Job: keep a 17 g motor pressed forward against its stop in an open cradle, through knocks and drops in a classroom. It should go on by hand without tools.

Datum is the motor's front face on its axis. The rear boss, 10 mm across, ends at 27.7 mm; a 2 mm shaft stands 0.9 mm out of it. The cradle has a hook on each flat side, 4 mm wide and 3.4 mm long, with its catching face at 4.5 mm. There the cradle's outside is 8.7 mm from the axis and the hook's lip 10.1 mm.

A 1.6 mm circuit board lies against one of the motor's flat sides, which are 7.5 mm from the axis. It may be on either side. Its two solder joints are 10.4 mm apart across the axis, in 1.7 mm holes, and must stay clear. Quantity: 40,000 a year.

A part that must stretch on by hand and then keep pulling wants a soft plastic, so this is a U moulded in TPU.

Its legs are 0.9 mm thick and stand 9.1 mm from the axis. That clears the circuit board on either side, so one strap fits left and right, and it just passes under the hooks' lips. The 8 mm width runs between the solder joints.

Each leg has an eye, 3.4 x 4.2 mm, for its hook. From the eye's front edge to the inside of the back is 22.4 mm, where the hooks and motor need 23.2 mm. The strap must therefore give by 0.8 mm. On a rigid back, legs of 7.2 mm² each and a modulus near 30 MPa would stretch by 3.6% and pull with about 15 N. But the back rests on a 10 mm boss, so its ends bend forward. In a back as thin as the legs, 0.9 mm, even if each 4.55 mm end stayed square at the boss's rim and at the leg, its stiffness would be 12 x 30 x 0.486 / 4.55³ = 1.9 N/mm, against 9.6 N/mm for a leg.

Such a strap would pull with 2.5 N at most, 15 times the motor's weight, which is too little for knocks and drops. The back is therefore 5 mm thick, grown rearward, and the TPU has a modulus near 60 MPa. On each side the leg then gives about 0.06 mm per newton and the back 0.05 mm, so the pull is 2 x 0.8 / 0.11, or about 15 N, nearly 90 times the motor's weight, which is still to be tested. To go on, each leg must be drawn 1.6 mm, as the hook's lip reaches 0.8 mm forward of its catching face. That takes 1.6 / 0.11, or about 15 N a leg, which is within a hand's strength. The mould is gated at the back, so that this thickest part packs fully. A 4 mm hole in the back clears the shaft's end.

CAD program (FreeCAD, mm):

```python
"""Motor strap, in TPU with a modulus near 60 MPa. A soft U that draws the motor into its cradle; its legs lie to either side in y, and either may pass over the circuit board. The motor's axis is x, and its front face is at x = 26.3 (box_tail)."""

import FreeCAD as App
import Part
from FreeCAD import Vector

pcb = 1.6
box_tail = 26.3
hook_x = 30.8
hook_l = 3.4
hook_w = 4
motor_w = 15
can_l = 19.2
cap_l = 5.8
cap_boss_l = 2.7
strap_w, strap_t, strap_bend = 8, 0.9, 1
strap_back_t = 5  # a back as thin as the legs would bend over the motor's boss and lose the pull
strap_from, strap_hole = 27.8, 4
strap_stretch = 0.8  # it is drawn as moulded, half of this into the hooks and half into the motor
strap_gap = motor_w / 2 + pcb
strap_back = box_tail + can_l + cap_l + cap_boss_l - strap_stretch / 2
strap_eye, strap_window = hook_x + strap_stretch / 2, hook_l


def strap_block(out, back_out):
    end = strap_back + back_out
    half = strap_gap + out
    block = Part.makeBox(end - strap_from, 2 * half, strap_w, Vector(strap_from, -half, -strap_w / 2))
    corners = [e for e in block.Edges
               if abs(e.CenterOfMass.x - end) < 1e-4 and abs(e.CenterOfMass.z) < 1e-4]
    return block.makeFillet(strap_bend + out, corners)


strap = strap_block(strap_t, strap_back_t).cut(strap_block(0, 0))
tips = [e for e in strap.Edges
        if abs(e.CenterOfMass.x - strap_from) < 1e-4 and abs(abs(e.CenterOfMass.z) - strap_w / 2) < 1e-4]
strap = strap.makeFillet(1.5, tips)

window_w = hook_w + 0.2
window = Part.makeBox(strap_window, 2 * (strap_gap + strap_t), window_w,
                      Vector(strap_eye, -(strap_gap + strap_t), -window_w / 2))
hole = Part.makeCylinder(strap_hole / 2, strap_back_t, Vector(strap_back, 0, 0), Vector(1, 0, 0))
strap = strap.cut(window).cut(hole)

result = strap
Part.show(result)
```
